Carries a probe positioner's upright slide on its sideways slide. Sizes in mm from the centre of the sideways slide's top; x forward, z up.

- Sideways slide: M2.5 threads at y ±9, travel ±5.8.
- A fine screw, 4.76 across, enters from behind at y 0, z 4.1, up to x −6.2. It pushes a 45° wedge, 6 thick, filling x −18.7 to −4 from y −12. The wedge's front corner at y −12 is chamfered 2.2, and an M2.5 thread enters that side at x −10, z 4.1. The screw's block ends at x −19.05.
- Upright bed: x 33.3, centre z −9.55. Slide 38.1 × 18; gib screws M2.5 at ±11.4 vertically, y ±15; gib pins ±16, y ±14, preload 80 N. Two 2 mm pins in the slide dip into the bed: the spring's, 16.3 below centre, 5.5 deep; the stop's, 9.5 below centre at y 5, 4 deep. The stop allows 5.8 up and 6.1 down. The spring's other 2 mm pin is pressed into the bed 16.3 above centre. Ball cage tabs, 3 long, dip 1.25 deep at 10 above centre, y ±9.5, and creep ±3.4.
- Top drive block at z 9.5: M2.5 screw x 29.15, y 7; 2 mm pin x 27.35, y 10.7.
- Fixed base: front face x 19.05, below z −16. The bracket travels 5.8 back towards it.
- 80 g at most; 15–35 °C; 500 yearly.

An angle shape follows from the two slides: a plate 9.5 mm thick lies on one, and a leg hanging from its front carries the other. It is milled from 6061-T6 and anodised. At about 23 cm³ it weighs some 62 g; steel would weigh about 180 g and miss the limit.

The leg's inner face is at x 25.4. With the bracket fully back it clears the fixed base by 25.4 − 5.8 − 19.05 = 0.55 mm. The leg is then 7.9 mm thick, and the 6.4 mm spring channel leaves 1.5 mm behind it. A 6.3 mm radius stiffens the inside corner.

The wedge sits in a pocket open below and to the rear, and a screw from the side holds it. The pocket's corner radius is 2 mm, which a 4 mm cutter leaves, and it ends 2.2 − 2 = 0.2 mm short of each end of the wedge's chamfer. A 3.2 mm radius would overlap each end by 3.2 − √(3.2² − 1²) = 0.16 mm, and the wedge couldn't seat. As the bracket moves, the drive screw's flank reaches 5.8 + 2.4 = 8.2 mm off centre, so the pocket runs to y 9. The plate's rear edge at x −18.7 passes the screw's block with 0.35 mm to spare.

The part in FreeCAD (millimetres):

```python
"""Bracket."""

import math
import FreeCAD as App
import Part
from FreeCAD import Vector

M2_5 = 2.5
PITCH = {M2_5: 0.45}
CLEAR_D, SEAT_D, SEAT_H = 2.9, 4.8, 2.7  # ISO 4762 M2.5
GRIP, THREAD_H, CORE_H = 3.3, 5.6, 7  # under the head, tapped, drilled
PIN_D = 2
PEG_DEPTH = 3.2
STAGE = 38.1
HALF = STAGE / 2
STROKE, OVERRUN = 5.8, 0.3  # each way from the middle, and the slide's room beyond its screw's stop
RACE_T, RUN_GAP, GIB_W, SLIDE_W = 6, 0.35, 9, 18
CAGE_GAP = HALF - GIB_W - SLIDE_W / 2
ROW_Y, ROW_Z = (SLIDE_W + CAGE_GAP) / 2, RUN_GAP + RACE_T / 2
GIB_SCREW_X, GIB_SCREW_Y, SLIDE_SCREW_X = 11.4, 15, 9
GIB_PIN_X, GIB_PIN_Y, WELL_D, WELL_H = 16, 14, 3, 3.5  # a gib's pins stand in wells in the bed; the fixed gib's bear on the outer wall
GIB_TAKE_UP = 0.2
PRELOAD_Z = -2
TAB_X = -10
TAB_W = 3
CAGE_RUN = 3.4
TAB_SLOT_L, TAB_SLOT_W, TAB_SLOT_H = TAB_W + 2 * CAGE_RUN + 0.1, 2, 1.8
CHANNEL_W = 8
CHANNEL_END = -10
CHANNEL_H, SPRING_SLOT_W, SPRING_SLOT_H = 6.4, 6, 5.2
HOOK_X = 16.3
STOP_X = 9.5
NOTCH_W = 7
NOTCH_H = 4.5
NOTCH_R = 1.6
NOTCH_X, NOTCH_L = STOP_X + OVERRUN / 2, 2 * STROKE + OVERRUN + PIN_D
DECK_T = 9.5
LEG_X, LEG_T, LEG_R = 25.4, 7.9, 6.3
BRACKET_REAR, BRACKET_FRONT = RUN_GAP - HALF, LEG_X + LEG_T
PINCH = 7.5
MOUNT_Y = 7  # the drive block is slit, and only its jaw at +y is screwed down
BLOCK_SCREW, BLOCK_PIN = (-PINCH, MOUNT_Y), (-9.3, 10.7)  # the pin keeps it from turning
Y_SCREW_Z = 4.1
WEDGE_FRONT = -4
WEDGE_SIDE = -12
POCKET_SIDE, POCKET_R, POCKET_H = 9, 2, Y_SCREW_Z + RACE_T / 2  # the radius must stay under the wedge's 2.2 chamfer
WEDGE_SCREW_X = -10


def holes(face, at, d, depth, thread=0):  # tapped so deep
    """Like holes in one face."""
    core_d = d - PITCH[d] if thread else d
    cutters = []
    for x, y in at:
        cutters.append(Part.makeCylinder(core_d / 2, depth, Vector(x, y, -depth)))
        if thread:
            cutters.append(Part.makeCylinder(d / 2, thread, Vector(x, y, -thread)))
    return [c.transformed(face.toMatrix()) for c in cutters]


def top(z):
    return App.Placement(Vector(0, 0, z), App.Rotation())


def near(y):
    return App.Placement(Vector(0, y, 0), App.Rotation(Vector(1, 0, 0), 90))


def tapped(face, at):
    return holes(face, at, M2_5, CORE_H, THREAD_H)


def counterbored(face, at, thickness, grip=GRIP):
    return holes(face, at, CLEAR_D, thickness) + holes(face, at, SEAT_D, thickness - grip)


def bed_holes(bed, side):
    """For the gib screws, the spring's anchor, the gibs' pins and, on this side, the preload screws."""
    ends = [s * GIB_PIN_X for s in SIDES]
    room = (WELL_D - PIN_D) / 2
    wells = [(x, side * y) for y in (room - GIB_PIN_Y, GIB_PIN_Y + room - GIB_TAKE_UP) for x in ends]
    edge = bed * App.Placement(Vector(0, side * HALF, PRELOAD_Z), App.Rotation(Vector(1, 0, 0), -90 * side))
    return (tapped(bed, GIB_SCREWS)
            + holes(bed * top(-SPRING_SLOT_H), [(-HOOK_X, 0)], PIN_D, DECK_T - SPRING_SLOT_H)
            + holes(bed, wells, WELL_D, WELL_H)
            + holes(edge, [(x, 0) for x in ends], M2_5, HALF - GIB_PIN_Y + 0.5, HALF - GIB_PIN_Y - 0.3))


def mount_holes(face, screw, pin):
    """Where a screw block stands."""
    return tapped(face, [screw]) + holes(face, [pin], PIN_D, PEG_DEPTH)


Z_BED = App.Placement(Vector(BRACKET_FRONT, 0, DECK_T - HALF), App.Rotation(Vector(0, 1, 0), 90))
Z_SEAT = App.Placement(Vector(BRACKET_FRONT + ROW_Z, 0, DECK_T), App.Rotation())
SIDES = (1, -1)
Z_SET = 1  # the side of the bed on which a key reaches the preload screws
GIB_SCREWS = [(i * GIB_SCREW_X, j * GIB_SCREW_Y) for j in SIDES for i in SIDES]
ALONG_Y = [(0, s * SLIDE_SCREW_X) for s in SIDES]
BRACKET_HOLES = (bed_holes(Z_BED, Z_SET) + mount_holes(Z_SEAT, BLOCK_SCREW, BLOCK_PIN) + counterbored(top(DECK_T), ALONG_Y, DECK_T)
                 + counterbored(near(-HALF), [(WEDGE_SCREW_X, Y_SCREW_Z)], HALF + WEDGE_SIDE, HALF + WEDGE_SIDE - SEAT_H))


def line(a, b):
    return Part.LineSegment(a, b).toShape()


def arc(a, b, c):
    return Part.Arc(a, b, c).toShape()


def rounded_box(length, width, height, r, corner):
    """A box with its upright edges rounded."""
    box = Part.makeBox(length, width, height, corner)
    return box.makeFillet(r, [e for e in box.Edges if e.BoundBox.ZLength > height / 2])


def slot(length, width, height, centre):
    """A round-ended slot along x, standing on its centre point."""
    r = width / 2
    s = length / 2 - r
    wire = Part.Wire([
        line(Vector(-s, -r, 0), Vector(s, -r, 0)),
        arc(Vector(s, -r, 0), Vector(s + r, 0, 0), Vector(s, r, 0)),
        line(Vector(s, r, 0), Vector(-s, r, 0)),
        arc(Vector(-s, r, 0), Vector(-s - r, 0, 0), Vector(-s, -r, 0)),
    ])
    return Part.Face(wire).extrude(Vector(0, 0, height)).translated(centre)


def cut_bed(part, bed, channel_h):
    """Spring channel, stop notch and cage slots under a slide."""
    r = CHANNEL_W / 2
    axis_z = r - channel_h
    channel = slot(HALF - CHANNEL_END + 2 * r, CHANNEL_W, -axis_z, Vector((HALF + CHANNEL_END) / 2, 0, axis_z))
    # the channel's round floor, with a ball end
    tip = Vector(CHANNEL_END - r, 0, axis_z)
    shoulder = Vector(CHANNEL_END, r, axis_z)
    mid = Vector(CHANNEL_END - r * math.sqrt(0.5), r * math.sqrt(0.5), axis_z)
    profile = Part.Wire([
        arc(tip, mid, shoulder),
        line(shoulder, Vector(HALF, r, axis_z)),
        line(Vector(HALF, r, axis_z), Vector(HALF, 0, axis_z)),
        line(Vector(HALF, 0, axis_z), tip),
    ])
    trough = Part.Face(profile).revolve(tip, Vector(-1, 0, 0), 180)
    spring_slot = Part.makeBox(STAGE, SPRING_SLOT_W, SPRING_SLOT_H, Vector(-HALF, -SPRING_SLOT_W / 2, -SPRING_SLOT_H))
    notch = rounded_box(NOTCH_L, NOTCH_W, NOTCH_H, NOTCH_R, Vector(NOTCH_X - NOTCH_L / 2, 0, -NOTCH_H))
    tab_slots = [slot(TAB_SLOT_L, TAB_SLOT_W, TAB_SLOT_H, Vector(TAB_X, s * ROW_Y, -TAB_SLOT_H)) for s in SIDES]
    for cutter in [channel, trough, spring_slot, notch] + tab_slots:
        part = part.cut(cutter.transformed(bed.toMatrix()))
    return part


foot = DECK_T - STAGE


def side_point(x, z):
    return Vector(x, -HALF, z)


bend = LEG_R * (1 - math.sqrt(0.5))
corners = [side_point(LEG_X, -LEG_R), side_point(LEG_X, foot), side_point(BRACKET_FRONT, foot),
           side_point(BRACKET_FRONT, DECK_T), side_point(BRACKET_REAR, DECK_T), side_point(BRACKET_REAR, 0),
           side_point(LEG_X - LEG_R, 0)]
side = [line(a, b) for a, b in zip(corners, corners[1:])]
side.append(arc(corners[-1], side_point(LEG_X - bend, -bend), corners[0]))
bracket = Part.Face(Part.Wire(side)).extrude(Vector(0, STAGE, 0))

# the wedge's pocket, open to the rear
pocket = rounded_box(HALF, POCKET_SIDE - WEDGE_SIDE, POCKET_H, POCKET_R, Vector(WEDGE_FRONT - HALF, WEDGE_SIDE, 0))
bracket = bracket.cut(pocket)
bracket = cut_bed(bracket, Z_BED, CHANNEL_H)
for hole in BRACKET_HOLES:
    bracket = bracket.cut(hole)

result = bracket.removeSplitter()
Part.show(result)
```
